Design the upper housing of a round mopping robot, 100,000 a year; it sheds splashes and bears a 50 N hand. From the centre at floor level (y rearward), it meets a 230 mm base at z 15.8, around a lip up to z 21, with 2.6 mm screws from below at x ±60, y ±60, z 47.6; it carries a 193 mm panel at z 58.5, a 36 by 23 mm button at y 74 (1.7 mm travel, 5.5 mm stem, lamps at x ±9.5), and a folding rear handle on 5 mm trunnions at y 22, z 51.5, tips at x ±105.5, swinging 105°. Underneath lie 6 mm gearbox cups (x ±32, y ±32, top z 46), an 18.4 by 68 mm cell across y −85, z 27, a 7 mm square charging jack facing rearward at y 109.6, z 32, and a 3 mm switch knob, sliding 3 mm, 105 mm out and 30° from the rear toward −x.

A closed, splash-proof cover with this many seats suits one ABS injection moulding, with 1.8 mm walls and 1° draft on its side. The rear steps in to a ledge at z 54.5, so that the handle folds flush over it; blind sockets take the trunnions without opening the inside to water.

The button sits in a closed well. Its three holes rise 5.6 mm above the well's floor as chimneys, so that a splash stays below them. A 1 mm coaming does the same round the switch knob.

Four hollow posts end 0.2 mm above the gearbox cups and take the hand load when the deck bends. Ribs tie the screw bosses together in pairs, saddles hold the cell down, and another rib holds the jack.

Slides form the charging port and both sockets. The melt enters at the centre of the deck; the sprue is drilled out to 6 mm, and the panel hides the hole.

The part in FreeCAD (millimetres):

```python
"""Shell."""

import math
import FreeCAD as App
import Part
from FreeCAD import Vector

WALL, THIN, RIB = 1.8, 1.4, 1.2  # housings; small mouldings; ribs at their root
ROOT_ROUND = 0.5
SKIN_ROUND, SHELL_LEAD_IN = WALL / 4, 0.4  # inside corners behind the skin, which would sink, and at the shell's seat
DRAFT, FINE = 1, 0.5  # degrees: walls; ribs, bosses and bores
RUN = 0.2
GATE_ROOM = 0.6  # more play where a gate's vestige moves past another piece
BOSS_D = 5.5
PILOT_D = 2.1
BODY_D, HEIGHT, SKIRT_Z, SHOULDER_Z = 230, 60, 14, 56.5
FLOOR_Z = SKIRT_Z + WALL
BEVEL, BLEND, RIM_TOP_R, GUTTER_R, GUTTER_Z, GUTTER_W = 4, 1.5, 101, 98.6, 57, 0.4
DECK_Z = 58.5
DECK_R = 96.7
CEILING_Z = DECK_Z - WALL
NOTCH_X = 113
NOTCH_FRONT = 7
NOTCH_SLANT = 20
NOTCH_Z = 56.5
GROOVE_DEPTH = 3
SPRUE_HOLE_D = 6  # where the sprue is drilled out, under the panel
CLOSING_X, CLOSING_Z = 60, 47.6  # the four screws that close the body
CLOSING = [(x, y) for x in (-CLOSING_X, CLOSING_X) for y in (-CLOSING_X, CLOSING_X)]
BUTTON_Y = 74
BUTTON_L = 36
BUTTON_W = 23
BUTTON_PLAY = 0.3
STEM_Z = 47
CHIMNEY_Z = 54
LAMP_X = 9.5
LAMP_HOLE_D = 3
BUTTON_STOP_Z = STEM_Z + THIN
PIVOT_Y, PIVOT_Z, HANDLE_SWING = 22, 51.5, 105  # raised, it leans past centre on the top edge of the rim
TRUNNION_D, TRUNNION_X, KNUCKLE_R, KNUCKLE_X = 5, 105.5, 4.2, 109.2
LEDGE_R = 97.6
LEDGE_Z = 54.5
POCKET_Z = 46
EAR_X = 32
CUP_BORE = 6
CUP_Z = 46
CASE_EARS = [(x, y) for x in (-EAR_X, EAR_X) for y in (-EAR_X, EAR_X)]
CELL_Y = -85
CELL_Z = 27
CELL_D = 18.4
CELL_L = 68
SADDLES = 40
JACK_Z = 32
JACK_FRONT = 109.6
JACK_W = 7
JACK_L = 11
JACK_PORT_D = 8
MASTER_R = 105
MASTER_ANGLE = 120
KNOB_W = 3
MASTER_TRAVEL = 3
COAMING_H = 1
ORIGIN, X_AXIS, Y_AXIS, Z_AXIS = Vector(0, 0, 0), Vector(1, 0, 0), Vector(0, 1, 0), Vector(0, 0, 1)
MASTER_PLACE = App.Placement(ORIGIN, App.Rotation(Z_AXIS, MASTER_ANGLE)) * App.Placement(Vector(MASTER_R, 0, 0), App.Rotation())
SPECK = 0.001  # radius at which a conical corner starts


def lean(height, angle=DRAFT):
    return height * math.tan(math.radians(angle))


def half_section(*points):
    """An outline of (r, z) points to revolve about Z; a third number rounds that corner."""
    corners = [Vector(point[0], 0, point[1]) for point in points]
    edges = []
    last = corners[-1]
    for i, point in enumerate(points):
        corner = corners[i]
        if len(point) == 3:
            radius = point[2]
            back = (corners[i - 1] - corner).normalize()
            ahead = (corners[i + 1] - corner).normalize()
            half = back.getAngle(ahead) / 2
            start = corner + back * (radius / math.tan(half))
            middle = corner + (back + ahead).normalize() * (radius / math.sin(half) - radius)
            end = corner + ahead * (radius / math.tan(half))
            edges += [Part.makeLine(last, start), Part.Arc(start, middle, end).toShape()]
            last = end
        else:
            edges.append(Part.makeLine(last, corner))
            last = corner
    return Part.Face(Part.Wire(edges))


def stud(d, root, tip, x=0, y=0, draft=FINE):
    """A drafted boss or cored hole at (x, y): d across at its tip, wider at its root."""
    radii = (d / 2 + lean(abs(tip - root), draft), d / 2)
    bottom, top = radii if tip > root else radii[::-1]
    return Part.makeCone(bottom, top, abs(tip - root), Vector(x, y, min(root, tip)))


def block(length, width, x, y, start, end, draft=FINE):
    """A drafted block centred on (x, y): length by width at height start, narrower at height end."""
    a, b, height = length / 2, width / 2, abs(end - start)
    t = lean(height, draft)
    wedge = Part.makeWedge(-a, 0, -b, -b + t, -a + t, a, height, b, b - t, a - t)
    return wedge.rotated(ORIGIN, X_AXIS, 90 if end > start else -90).translated(Vector(x, y, start))


def roots(piece, z, way=1):
    """The sharp inside corners where walls, ribs and bosses rise (way 1) or hang (way -1) from a face at height z."""
    floors = [face for face in piece.Faces if isinstance(face.Surface, Part.Plane)
              and abs(face.Surface.Axis.z) > 0.999 and abs(face.CenterOfMass.z - z) < 0.001]
    rims = [edge for face in floors for edge in face.Edges]
    found = []
    for face in piece.Faces:
        for edge in face.Edges:
            if any(edge.isSame(rim) for rim in rims):
                middle = edge.valueAt((edge.FirstParameter + edge.LastParameter) / 2)
                if face.distToShape(Part.Vertex(middle + Vector(0, 0, 0.1 * way)))[0] < 0.02:
                    found.append(edge)
    return found


def wall_r(z, inset=0):
    """The radius of the body's side at height z."""
    return BODY_D / 2 - inset - lean(z - SKIRT_Z)


def notch_y(x, start):
    """A slanted side of the notches, which passes y = start at NOTCH_X."""
    return start + lean(NOTCH_X - abs(x), NOTCH_SLANT)


def notch_front(z, inset=0):
    """Where the front side of the notches starts at height z, or the face behind a wall of that thickness."""
    return NOTCH_FRONT + (lean(HEIGHT - z, FINE) - inset) / math.cos(math.radians(NOTCH_SLANT))


def side_outline(foot, inset=0):
    """The side from its foot up over the bevel to the rim, or the face behind a wall of that thickness."""
    mitre = inset * 0.4
    return [(wall_r(foot, inset), foot), (wall_r(SHOULDER_Z - mitre, inset), SHOULDER_Z - mitre, BLEND),
            (wall_r(SHOULDER_Z) - BEVEL - mitre, HEIGHT - inset, BLEND)]


def drum_section(inset=0):
    """Half of the body's section, or of the room behind a wall of that thickness."""
    mitre = inset * 0.4
    return half_section(
        (0, FLOOR_Z), *side_outline(FLOOR_Z, inset), (RIM_TOP_R + inset / 2, HEIGHT - inset, BLEND),
        (GUTTER_R + GUTTER_W / 2 + mitre, GUTTER_Z - inset), (GUTTER_R - GUTTER_W / 2 - mitre, GUTTER_Z - inset),
        (DECK_R - mitre, DECK_Z - inset), (0, DECK_Z - inset))


def behind_notches(z, start):
    """The plan of all that lies behind one side of the two notches."""
    far, near = BODY_D * 0.55, DECK_R - 8
    right = [(far, far), (far, notch_y(far, start)), (near, notch_y(near, start))]
    points = [Vector(x, y, z) for x, y in right[::-1] + [(-x, y) for x, y in right]]
    return Part.makePolygon(points + points[:1])


def stop_y(z):
    """The face that the raised handle's back lies against."""
    over = math.radians(HANDLE_SWING - 90)
    return PIVOT_Y - (HEIGHT - PIVOT_Z) / math.cos(over) - (z - PIVOT_Z) * math.tan(over)


def handle_bed(grow=0):
    """The step in the rear half that the handle folds over: a set-back side, a ledge, and a pocket in front of each knuckle."""
    top, far = HEIGHT + 1, BODY_D * 0.54
    r, floor, ledge = KNUCKLE_R - grow, POCKET_Z - grow, LEDGE_Z - grow
    toe, heel = (PIVOT_Y - r, PIVOT_Z), (PIVOT_Y + math.sqrt(r**2 - (ledge - PIVOT_Z)**2), ledge)
    foot = FLOOR_Z - 1
    bed = Part.makeLoft([behind_notches(foot, notch_front(foot, grow)), behind_notches(top, notch_front(top, grow))], True, True)
    bed = bed.cut(stud(2 * wall_r(NOTCH_Z - grow, GROOVE_DEPTH + grow), FLOOR_Z - 2, NOTCH_Z - grow, draft=DRAFT))
    outline = [heel, (far, ledge), (far, top), (stop_y(top) - grow, top), (stop_y(floor) - grow, floor),
               (toe[0] - lean(PIVOT_Z - floor), floor), toe]
    points = [Vector(-far, y, z) for y, z in outline]
    knuckle = Part.Arc(points[-1], Vector(-far, PIVOT_Y, PIVOT_Z + r), points[0]).toShape()
    step = Part.Face(Part.Wire(Part.makePolygon(points).Edges + [knuckle])).extrude(Vector(2 * far, 0, 0))
    # the knuckles' ends are set back from the handle's side
    ends = [block(far - KNUCKLE_X, 2 * KNUCKLE_R + 1, side * (KNUCKLE_X + far) / 2, PIVOT_Y, top, floor) for side in (-1, 1)]
    bed = bed.fuse([step] + ends).removeSplitter()
    return bed.cut(stud(2 * (LEDGE_R - grow - lean(top + 1 - GUTTER_Z)), floor - 1, top + 1, draft=DRAFT))


def button_well(top, bottom, grow, ends=0):
    """A drafted slot round the button, narrower at its bottom."""
    width = BUTTON_W + 2 * grow
    straight = BUTTON_L + 2 * (grow + ends) - width
    height = top - bottom
    r_top, r_bottom = width / 2, width / 2 - lean(height, FINE)
    points = [Vector(-straight / 2, BUTTON_Y + y, z) for y, z in
              ((-r_bottom, bottom), (r_bottom, bottom), (r_top, top), (-r_top, top))]
    middle = Part.Face(Part.makePolygon(points + points[:1])).extrude(Vector(straight, 0, 0))
    half = Part.makeCone(r_bottom, r_top, height, ORIGIN, Z_AXIS, 180)
    right = half.rotated(ORIGIN, Z_AXIS, -90).translated(Vector(straight / 2, BUTTON_Y, bottom))
    left = half.rotated(ORIGIN, Z_AXIS, 90).translated(Vector(-straight / 2, BUTTON_Y, bottom))
    return middle.fuse([right, left]).removeSplitter()


def knob_window(z, height, grow=0, draft=0):
    window = block(KNOB_W + 1 + 2 * grow, KNOB_W + MASTER_TRAVEL + 1 + 2 * grow, 0, 0, z, z + height, draft)
    return window.transformed(MASTER_PLACE.toMatrix())


CHIMNEYS = [(0, BOSS_D + 2 * RUN), (-LAMP_X, LAMP_HOLE_D), (LAMP_X, LAMP_HOLE_D)]  # x and bore: the button's stem, and two lamps


def shell_skin():
    """The outside of the shell, as one solid. Chimneys and a coaming keep spilt water out of the holes in it."""
    skin = drum_section().revolve(ORIGIN, Z_AXIS, 360)
    skin = skin.cut(handle_bed())
    # Under the panel, both ends of the well stand clear of the button's gate
    skin = skin.cut(button_well(DECK_Z, BUTTON_STOP_Z, BUTTON_PLAY, GATE_ROOM))
    skin = skin.fuse([stud(bore + 2 * RIB, BUTTON_STOP_Z, CHIMNEY_Z, x, BUTTON_Y) for x, bore in CHIMNEYS]).removeSplitter()
    skin = skin.makeFillet(ROOT_ROUND, roots(skin, BUTTON_STOP_Z))
    return skin.fuse(knob_window(LEDGE_Z, COAMING_H, RIB)).removeSplitter()


def shell_room():
    room = drum_section(WALL).revolve(ORIGIN, Z_AXIS, 360)
    room = room.cut(handle_bed(WALL))
    room = room.cut(button_well(CEILING_Z, STEM_Z, BUTTON_PLAY + THIN, GATE_ROOM))
    # bosses round the handle's sockets
    inner = TRUNNION_X - RUN - WALL
    for side in (-1, 1):
        room = room.cut(block(BODY_D / 2 - inner, 2 * KNUCKLE_R, side * (inner + BODY_D / 2) / 2, PIVOT_Y,
                              PIVOT_Z + KNUCKLE_R, PIVOT_Z - KNUCKLE_R))
    return room


def jack_port(reach):
    """The hole for the charging plug, from inside the rear wall out to y = reach."""
    port = stud(JACK_PORT_D, reach, JACK_FRONT, draft=DRAFT)
    return port.rotated(ORIGIN, X_AXIS, -90).translated(Vector(0, 0, JACK_Z))


def handle_sockets(reach):
    """The blind sockets of the handle's trunnions, out to x = reach."""
    socket = stud(TRUNNION_D + RUN, reach, TRUNNION_X - RUN)
    return [socket.rotated(ORIGIN, Y_AXIS, 90 * side).translated(Vector(0, PIVOT_Y, PIVOT_Z)) for side in (1, -1)]


def shell_moulding():
    shell = shell_skin().cut(shell_room())
    shell = shell.cut(lead_in(SHELL_LEAD_IN + RUN))  # clears the root of the chassis's lip
    ledge_roots = sorted(roots(shell, LEDGE_Z - WALL, -1), key=lambda edge: edge.CenterOfMass.y)
    shell = shell.makeFillet(SKIN_ROUND, roots(shell, CEILING_Z, -1) + ledge_roots[2:])  # sharp beside the two knuckles
    # ribs from boss to boss under the deck
    ribs = [block(RIB - 0.1, 2 * CLOSING_X + 16, x, 0, CEILING_Z, CEILING_Z - 4) for x in (-CLOSING_X, CLOSING_X)]
    ribs += [block(16, RIB - 0.1, x, y, CEILING_Z, CEILING_Z - 4) for x, y in CLOSING]
    shell = shell.fuse(ribs).removeSplitter()
    shell = shell.fuse([stud(BOSS_D, CEILING_Z, CLOSING_Z, x, y) for x, y in CLOSING]).removeSplitter()
    # posts that take a load on the deck past the gears
    shell = shell.fuse([stud(CUP_BORE + 2 * RIB, CEILING_Z, CUP_Z + RUN, x, y) for x, y in CASE_EARS]).removeSplitter()
    shell = shell.cut([stud(CUP_BORE, CUP_Z + RUN, CEILING_Z, x, y) for x, y in CASE_EARS])
    shell = shell.cut([stud(bore, STEM_Z, CHIMNEY_Z, x, BUTTON_Y) for x, bore in CHIMNEYS])
    shell = shell.cut(knob_window(LEDGE_Z - WALL, WALL + COAMING_H, 0.3, 6))
    # saddles that hold the cell down
    saddles = [block(SADDLES, THIN, 0, CELL_Y, CEILING_Z, CELL_Z + 6.5)]
    saddles += [block(THIN, 14, x, CELL_Y, CEILING_Z, CELL_Z + 6.5) for x in (-SADDLES / 2, SADDLES / 2)]
    shell = shell.fuse(saddles).removeSplitter()
    shell = shell.cut(Part.makeCylinder(CELL_D / 2, CELL_L, Vector(-CELL_L / 2, CELL_Y, CELL_Z), X_AXIS))
    # rib that holds the jack down
    shell = shell.fuse(block(THIN, JACK_L, 0, JACK_FRONT - JACK_L / 2 + 1, LEDGE_Z - WALL, JACK_Z + JACK_W / 2)).removeSplitter()
    shell = shell.makeFillet(ROOT_ROUND, roots(shell, CEILING_Z, -1))
    shell = shell.cut([stud(PILOT_D, CLOSING_Z, CEILING_Z, x, y) for x, y in CLOSING])
    shell = shell.cut(jack_port(BODY_D / 2))
    return shell.cut(handle_sockets(BODY_D / 2))


def seat_plan(z, set_in):
    """The plan of the lead-in behind its notches, set in by that much round the two corners; open past the side in front."""
    inset = WALL - SHELL_LEAD_IN - SPECK
    slant = math.radians(NOTCH_SLANT)
    r = wall_r(FLOOR_Z, inset + GROOVE_DEPTH)
    across, along = Vector(math.sin(slant), math.cos(slant), 0), Vector(math.cos(slant), -math.sin(slant), 0)
    reach = notch_front(FLOOR_Z, inset) * math.cos(slant) + NOTCH_X * math.sin(slant)
    corner = across * reach + along * math.sqrt(r**2 - reach**2)
    outward = corner * (1 / r)
    side = corner - across * set_in
    middle = corner - (across + outward).normalize() * set_in
    rear = corner - outward * set_in
    end = side + along * 10
    right = [Vector(p.x, p.y, z) for p in (Vector(end.x, -BODY_D / 2, 0), end, side, middle, rear)]
    left = [Vector(-p.x, p.y, z) for p in right]
    return Part.Wire([
        Part.makeLine(right[0], right[1]),
        Part.makeLine(right[1], right[2]),
        Part.Arc(right[2], right[3], right[4]).toShape(),
        Part.Arc(right[4], Vector(0, r - set_in, z), left[4]).toShape(),
        Part.Arc(left[4], left[3], left[2]).toShape(),
        Part.makeLine(left[2], left[1]),
        Part.makeLine(left[1], left[0]),
        Part.makeLine(left[0], right[0])])


def lead_in(height):
    """The room for a 45 degree lead-in at the shell's seat."""
    r = wall_r(FLOOR_Z, WALL - SHELL_LEAD_IN)
    plan = Part.makeLoft([seat_plan(FLOOR_Z, SPECK), seat_plan(FLOOR_Z + height, SPECK + height)], True, True)
    return plan.common(Part.makeCone(r, r - height, height, Vector(0, 0, FLOOR_Z)))


shell = shell_moulding()
shell = shell.cut(Part.makeCylinder(SPRUE_HOLE_D / 2, DECK_Z - CEILING_Z, Vector(0, 0, CEILING_Z)))

result = shell
Part.show(result)
```
